This gear sits on the waist servo motor of a welding robot and drives the reducer's centre gear. Measure along the shaft from the motor's flange face.

The shaft is 22 mm, from a 28 mm shoulder at 8 to its end at 33. It has a 6 x 6 x 20 key from 10.5 to 30.5, standing 2.5 mm proud, and an M6 thread in the end. A 28 x 3 mm end washer and an M6 cap screw are to hand.

The centre gear has 90 spur teeth, module 1.5, 20 degrees, thinned by 0.08 mm. It lies 90 mm off the shaft, at 28 to 43. The waist needs 3:1 here.

The chamber is 54 mm across and ends at 46. Peak torque is 12.6 N m, at up to 2,850 rpm, in grease. Play in this mesh shows at the torch, so the flanks must not wear. Yearly need: 400.

A ratio of 3:1 at 90 mm centres fixes 30 teeth on a 45 mm pitch circle and a 48 mm tip, 3 mm clear of the chamber. The teeth are 18 mm wide, from 26 to 44, and overlap the wheel at both ends.

The tooth force is 12.6 / 0.0225 = 560 N. At the root that is 560 / (15 × 1.5 × 0.36) = 69 MPa, so strength is easy and wear decides. Hence 16MnCr5, hobbed and case-hardened, with the bore ground last to run true.

The 36 mm hub is smaller than the 41.25 mm root circle, so the hob runs out over it. The hub rests on the shaft's shoulder. A 29 mm recess takes the washer at 34, 1 mm beyond the shaft's end, so the screw clamps the gear and not the shaft. Washer and head end at 43, inside the teeth. The keyway leaves 4.2 mm of hub.

CAD program (FreeCAD, mm):

```python
"""Waist pinion."""

import math
import FreeCAD as App
import Part
from FreeCAD import Vector

MODULE = 1.5
PINION_TEETH = 30
BACKLASH = 0.08


def polar(r, angle):
    return r * math.cos(math.radians(angle)), r * math.sin(math.radians(angle))


def spun(profile):
    """The profile (radius, place along the axis) revolved about the Z axis."""
    points = [Vector(*polar(r, 233), z) for r, z in profile]
    half = Part.Face(Part.makePolygon(points + points[:1]))
    return half.revolve(Vector(0, 0, 0), Vector(0, 0, 1), 360)


LEAD_IN = 0.6


def gear_outline(teeth, level, start=0):
    """Spur teeth, 20 degrees, the first at the start angle. Each flank is drawn as one arc, within 0.05 mm of the involute that the hob cuts."""
    pitch = MODULE * teeth / 2
    base, tip, root = pitch * math.cos(math.radians(20)), pitch + MODULE, pitch - 1.25 * MODULE

    def involute(r):
        a = math.acos(min(base / r, 1))
        return math.tan(a) - a

    def half(r):
        return math.degrees((math.pi * MODULE / 2 - BACKLASH) / (2 * pitch) + involute(pitch) - involute(r))

    low, edges = max(base, root), []
    for k in range(teeth):
        middle = start + 360 * k / teeth
        flanks = [[Vector(*polar(r, middle + side * half(r)), level) for r in (root, (low + tip) / 2, tip)] for side in (-1, 1)]
        following = Vector(*polar(root, middle + 360 / teeth - half(root)), level)
        edges += [
            Part.Arc(*flanks[0]).toShape(),
            Part.LineSegment(flanks[0][2], flanks[1][2]).toShape(),
            Part.Arc(*flanks[1][::-1]).toShape(),
            Part.LineSegment(flanks[1][0], following).toShape(),
        ]
    return Part.Face(Part.Wire(edges))


KEY, KEY_TOP = 6, 2.8  # DIN 6885, and how far the hub's keyway goes beyond the bore
PINION_FACE, PINION_TIP = (26, 44), MODULE * (PINION_TEETH + 2)

# Toothed rim, with a lead-in at both ends of the teeth; the cones run on past the tips
low, high = PINION_FACE
r, over = PINION_TIP / 2, 1
rim = spun([
    (0, low),
    (r - LEAD_IN, low),
    (r + over, low + LEAD_IN + over),
    (r + over, high - LEAD_IN - over),
    (r - LEAD_IN, high),
    (0, high),
])
teeth = gear_outline(PINION_TEETH, low).extrude(Vector(0, 0, high - low))
gear = teeth.common(rim)

# Hub
hub = spun([(0, 8), (18 - LEAD_IN, 8), (18, 8 + LEAD_IN), (18, low), (0, low)])

# Stepped bore
bore = spun([
    (0, 8),
    (11 + LEAD_IN, 8),
    (11, 8 + LEAD_IN),
    (11, 34 - LEAD_IN),
    (11 + LEAD_IN, 34),
    (14.5, 34),
    (14.5, high - LEAD_IN),
    (14.5 + LEAD_IN, high),
    (0, high),
])

keyway = Part.makeBox(11 + KEY_TOP, KEY, 35 - 8, Vector(0, -KEY / 2, 8))

piece = gear.fuse(hub).removeSplitter()
result = piece.cut(bore).cut(keyway).removeSplitter()
Part.show(result)
```
